- The folding foot of a drop-out fuse tube; carries 100 A from the link's tail to the lower contacts.
- Datum: trunnion axis; "up" is along the tube, "forward" away from the post.
- Trunnion shaft: 10 mm, fixed in the toggle. Hinge cheeks are 37 mm apart; the toggle may arrive 6 mm aside.
- Tube's pivot: 5 mm pin, 9 mm forward, 30 mm up, between arms 24 mm apart. A rib on the tube, its face 15 mm forward, must stop the toggle when straight and after folding 35°.
- Contact fingers: two, 23 mm apart, touching 11.5 mm behind and about 18 mm up, 37 N each. They should help it fold.
- On the shaft: a 19 mm wide flipper, 8.5 mm in radius at the back, with its spring.
- Tail: 5 mm, clamped by an M6 stud 20 mm behind.
- Hook prong: 16 mm, lifts with up to 300 N.
- Outdoors; 20,000 a year.

Cam, stops, stud pad and lifting eye all belong on one conducting body. I cast it in brass by lost wax and finish only the bores and the thread.

The barrel is 36 mm wide, 0.5 mm clear of each cheek. Its front tapers to 24 mm, which leads it in from 6 mm aside. A pocket 20 mm wide and 9.5 mm from the axis holds flipper and spring, and leaves 8 mm of barrel each side for the shaft.

The cam has a 4 mm radius and stands 18.5 mm above the trunnions. There the fingers' 74 N gives about 1.4 N m towards folding.

A boss 23.4 mm wide fits between the tube's arms. The 8 mm web's front edge meets the rib when straight, and a horn above the boss meets it at 35°.

The eye has a 19 mm bore for the prong and a section of 4.5 x 8 mm, which 300 N bends with about 40 MPa. The stud gets 10 mm of thread in its pad.

The part in OpenSCAD (millimetres):

```openscad
// Toggle.

$fn = 96;
eps = 0.01;

LEAN = 4;
PIVOT = [9, 30];
PIVOT_D = 5;
BOSS_R = 5.5;
BOSS_W = 23.4;
BOSS_FILLET = 1;
RIB_GAP = 6;
FOLD = 35;
RIB_A = PIVOT.x + RIB_GAP;
SHAFT_D = 10;
// the barrel is parted for the flipper
BARREL_D = 10;
BARREL_L = 36;
BARREL_A = 17;
YOKE_R = 8;
// its ends are drawn in to lead it between the cheeks
WEDGE_A = 7;
WEDGE_W = 24;
// high above the trunnions, so that the fingers push the toggle open
CAM_R = 4;
CAM_REACH = 20;
CAM_ANGLE = 112;
YOKE_H = 14;
WEB_W = 8;
POCKET_W = 20;
POCKET_R = 9.5;
PAD_A = -20;
PAD_DROP = 10;
EYE_AT = [-12, 33];
EYE_D = 28;
EYE_BORE = 19;

drilled = true;

function polar(r, angle, centre = [0, 0]) = centre + r * [cos(angle), sin(angle)];

function unit(v) = v / norm(v);

function xy(c) = [c[0], c[1]];

// The arc that rounds corner p between its neighbours.
function rounded(p, before, after, r, steps = 24) =
    let (
        a = unit(before - p),
        b = unit(after - p),
        half = acos(a * b) / 2,
        centre = p + unit(a + b) * r / sin(half),
        start = p + a * r / tan(half) - centre,
        from = atan2(start.y, start.x),
        sweep = sign(cross(b, a)) * (180 - 2 * half)
    )
    [for (i = [0 : steps]) polar(r, from + sweep * i / steps, centre)];

function mirrored(half) =
    concat(half, [for (i = [len(half) - 1 : -1 : 0]) [-half[i].x, half[i].y]]);

// A face through corners [x, y] or [x, y, radius].
module outline(corners) {
    n = len(corners);
    polygon([
        for (i = [0 : n - 1])
            let (c = corners[i])
            each len(c) > 2
                ? rounded(xy(c), xy(corners[(i + n - 1) % n]), xy(corners[(i + 1) % n]), c[2])
                : [c]
    ]);
}

module slot(end, r) {
    hull() {
        circle(r);
        translate(end) circle(r);
    }
}

// Side view: x runs towards -y, y runs up.
module side() {
    rotate([90, 0, -90]) children();
}

// A side outline, spread evenly across x.
module slab(width) {
    side() linear_extrude(width, center = true) children();
}

module spring_pocket() {
    slab(POCKET_W)
        outline([[-POCKET_R, -40], [30, -40], [30, POCKET_R], [-POCKET_R, POCKET_R, 2]]);
}

knee = polar(RIB_GAP, FOLD, PIVOT);
horn = [for (along = [4, 12]) polar(along, FOLD + 90, knee)]; // meets the tube's rib when folded

module yoke() {
    intersection() {
        slab(BARREL_L) {
            circle(YOKE_R);
            outline([[-YOKE_R, 0], [YOKE_R, 0], [YOKE_R, YOKE_H, 2], [-YOKE_R, YOKE_H]]);
            slot(polar(CAM_REACH, CAM_ANGLE), CAM_R); // the cam
            slot(polar(BARREL_A, LEAN), BARREL_D / 2); // the barrel
        }
        linear_extrude(2 * EYE_D, center = true)
            outline(mirrored([
                [BARREL_L / 2, EYE_D],
                [BARREL_L / 2, -WEDGE_A],
                [WEDGE_W / 2, -BARREL_A - BARREL_D / 2]
            ]));
    }
}

module pad() {
    slab(POCKET_W)
        outline([
            [PAD_A, -PAD_DROP, 3],
            [0, -PAD_DROP],
            [RIB_A, POCKET_R],
            [RIB_A, YOKE_H, 1],
            [PAD_A, YOKE_H, 3]
        ]);
}

// The web's outline, filleted where the boss stands out of its edge.
module web_face() {
    difference() {
        union() {
            offset(r = -BOSS_FILLET) offset(delta = BOSS_FILLET) {
                outline([
                    [RIB_A, POCKET_R],
                    [RIB_A, 18],
                    [PIVOT.x + BOSS_R - 1, PIVOT.y],
                    horn[0],
                    [horn[1].x, horn[1].y, 2],
                    [EYE_AT.x, EYE_AT.y + EYE_D / 2 - 1],
                    [EYE_AT.x - 4, POCKET_R]
                ]);
                translate(PIVOT) circle(BOSS_R);
            }
            translate(EYE_AT) circle(d = EYE_D);
        }
        translate(EYE_AT) circle(d = EYE_BORE);
    }
}

// The boss's foot, flared onto both sides of the web.
module boss_flare() {
    r = BOSS_R + BOSS_FILLET;
    h = WEB_W / 2 + BOSS_FILLET;
    side() translate(PIVOT) rotate_extrude()
        difference() {
            translate([0, -h]) square([r, 2 * h]);
            for (s = [-1, 1])
                translate([r, s * h]) circle(BOSS_FILLET);
        }
}

module web() {
    slab(WEB_W) web_face();
    slab(BOSS_W) translate(PIVOT) circle(BOSS_R);
    intersection() {
        slab(WEB_W + 4 * BOSS_FILLET) web_face();
        boss_flare();
    }
}

difference() {
    union() {
        yoke();
        pad();
        web();
    }
    spring_pocket();
    if (drilled) {
        slab(BARREL_L + 2 * eps) {
            circle(d = SHAFT_D);
            translate(PIVOT) circle(d = PIVOT_D);
        }
        side() translate([PAD_A - eps, 0, 0]) rotate([0, 90, 0])
            cylinder(r = 3, h = -POCKET_R - PAD_A + 2 * eps);
    }
}
```
